Grippers bolt to the end of a 16 kg robot arm through this part, which passes their whole load into a force sensor and must offer an ISO 9409-1-50-4-M6 face 13.55 mm in front of it. The sensor takes load only at its hub, 30 mm across, with four M4 threads on a 20 mm circle and two 4 mm pins on the same circle, 45° from them and standing 4 mm out; its outer ring, 56 mm across, must not be touched. A fixed housing with a 64 mm bore surrounds the flange up to 5 mm in front of the sensor, coolant spray must stay out, the wrist's peak torque is 54 N m, and 200 are needed a year.

The flange may touch the sensor only at its hub, so its back is relieved by 1 mm outside a 30 mm boss. It is turned from 7075-T6, drilled and milled, then anodised.

The standard gives the front: 63 mm across, a 31.5 mm recess 6.2 mm deep, four M6 threads and a 6 mm pin hole. These holes are blind, so coolant can't follow them.

Four countersunk M4 screws go in from the recess, whose floor is 7.35 mm thick, and are sealed. One sensor pin enters a hole and the other a slot, so their spacing may vary. At 54 N m each pin pushes with 2.7 kN, or 169 MPa on 4 × 4 mm of aluminium; that is why I choose the stronger alloy.

A groove 2 mm wide holds a soft O-ring against the housing's bore. It closes the 0.5 mm gap and takes little force past the sensor.

The model, in FreeCAD:

```python
"""Tool flange. The origin lies in the wrist, on the flange's axis and 103 mm behind the sensor's front face; the gripper's side faces -z."""

import math

import FreeCAD as App
import Part
from FreeCAD import Vector

TOOL_LENGTH = 116.55


def polar(radius, angle):
    return (radius * math.cos(math.radians(angle)), radius * math.sin(math.radians(angle)))


def spaced(count, start=0):
    return [start + 360 * k / count for k in range(count)]


TOOL_END = -108
SENSOR_FRONT = -103
SENSOR_HUB_R = 15
SENSOR_RELIEF = 1
FLANGE_SCREWS, SENSOR_PINS = [polar(10, a) for a in spaced(4)], [polar(10, a) for a in spaced(2, 45)]
SENSOR_SLOT = dict(at=SENSOR_PINS[1], angle=45, length=5, width=4.02, depth=4.5)  # in the tool flange
FLANGE_BOLTS, FLANGE_PIN, FLANGE_D, FLANGE_PILOT, FLANGE_RECESS = [polar(25, a) for a in spaced(4, 45)], (25, 0), 63, 31.5, 6.2  # ISO 9409-1-50-4-M6
TOOL_BORE_R, TOOL_SEAL = 32, dict(gland=1.2, width=2, z=TOOL_END + 2)
PITCH = {3: 0.5, 4: 0.7, 5: 0.8, 6: 1, 8: 1.25, 10: 1.5}
CLEAR = {3: 3.4, 4: 4.5, 5: 5.5, 6: 6.6, 8: 9}
UP, DOWN = Vector(0, 0, 1), Vector(0, 0, -1)


def turn(profile):
    """Revolves a half section (radius, z) about the z axis."""
    points = [Vector(r, 0, z) for r, z in profile]
    half = Part.Face(Part.makePolygon(points + points[:1]))
    return half.revolve(Vector(0, 0, 0), UP, 360)


def bores(points, z, along, d, depth, kind="drill", sink=0):
    """Cutters for holes of a kind (drill, ream or blind tap): threads at their major diameter, blind and reamed holes with the drill's run-out."""
    r = d / 2
    side = [(sink / 2, -0.3), (sink / 2, 0), (r, sink / 2 - r)] if sink else [(r, 0)]
    side.append((r, depth))
    if kind in ("tap", "ream"):
        under, run_out = (PITCH[d] / 2, 2 * PITCH[d]) if kind == "tap" else (0.1, 1)
        side += [(r - under, depth), (r - under, depth + run_out)]
    tip = side[-1][1] + (side[-1][0] / math.tan(math.radians(70)) if kind == "ream" else 0)
    outline = [(0, side[0][1]), *side, (0, tip)]
    cutters = []
    for x, y in points:
        cutter = turn([(r, along.z * h) for r, h in outline])
        cutter.translate(Vector(x, y, z))
        cutters.append(cutter)
    return cutters


def dowel_slot(slot, z, along):
    """Cutter for a slot into the face at z."""
    r = slot["width"] / 2
    a = slot["length"] / 2 - r
    outline = Part.Wire([
        Part.LineSegment(Vector(-a, -r, 0), Vector(a, -r, 0)).toShape(),
        Part.Arc(Vector(a, -r, 0), Vector(a + r, 0, 0), Vector(a, r, 0)).toShape(),
        Part.LineSegment(Vector(a, r, 0), Vector(-a, r, 0)).toShape(),
        Part.Arc(Vector(-a, r, 0), Vector(-a - r, 0, 0), Vector(-a, -r, 0)).toShape(),
    ])
    cutter = Part.Face(outline).extrude(along * slot["depth"])
    x, y = slot["at"]
    cutter.Placement = App.Placement(Vector(x, y, z), App.Rotation(UP, slot["angle"]))
    return cutter


def broken(profile):
    """A half section (radius, z); a third number chamfers that corner."""
    out = []
    for before, p, after in zip(profile[-1:] + profile, profile, profile[1:] + profile[:1]):
        if len(p) > 2:
            for q in (before, after):
                dr, dz = q[0] - p[0], q[1] - p[1]
                k = p[2] / math.hypot(dr, dz)
                out.append((p[0] + k * dr, p[1] + k * dz))
        else:
            out.append(p)
    return out


def tool_flange_section():
    """ISO 9409-1-50-4-M6: 63 across, with a 31.5 H7 recess. Its back is relieved round the force sensor's hub."""
    floor, back, pilot = FLANGE_RECESS - TOOL_LENGTH, SENSOR_FRONT - SENSOR_RELIEF, FLANGE_PILOT / 2
    return [(0, floor), (pilot, floor), (pilot, -TOOL_LENGTH, 0.5), (FLANGE_D / 2, -TOOL_LENGTH, 0.6), (FLANGE_D / 2, back, 0.3), (SENSOR_HUB_R, back), (SENSOR_HUB_R, SENSOR_FRONT, 0.3), (0, SENSOR_FRONT)]


def tool_flange_holes():
    """All are blind but those of the four screws, which are sealed in."""
    floor = TOOL_LENGTH + SENSOR_FRONT - FLANGE_RECESS
    return [*bores(FLANGE_BOLTS, -TOOL_LENGTH, UP, 6, 8.5, "tap"), *bores([FLANGE_PIN], -TOOL_LENGTH, UP, 6, FLANGE_RECESS, "ream"),
            *bores(FLANGE_SCREWS, FLANGE_RECESS - TOOL_LENGTH, UP, CLEAR[4], floor, sink=8.96), *bores(SENSOR_PINS[:1], SENSOR_FRONT, DOWN, 4, 4.2, "ream")]


def tool_seal_groove():
    inner, outer = TOOL_BORE_R - TOOL_SEAL["gland"], TOOL_BORE_R + 1
    z0, z1 = TOOL_SEAL["z"] - TOOL_SEAL["width"] / 2, TOOL_SEAL["z"] + TOOL_SEAL["width"] / 2
    return [(inner, z0), (outer, z0), (outer, z1), (inner, z1)]


flange = turn(broken(tool_flange_section()))
flange = flange.cut(turn(tool_seal_groove()))
for hole in tool_flange_holes():
    flange = flange.cut(hole)
flange = flange.cut(dowel_slot(SENSOR_SLOT, SENSOR_FRONT, DOWN))

result = flange.removeSplitter()
Part.show(result)
```
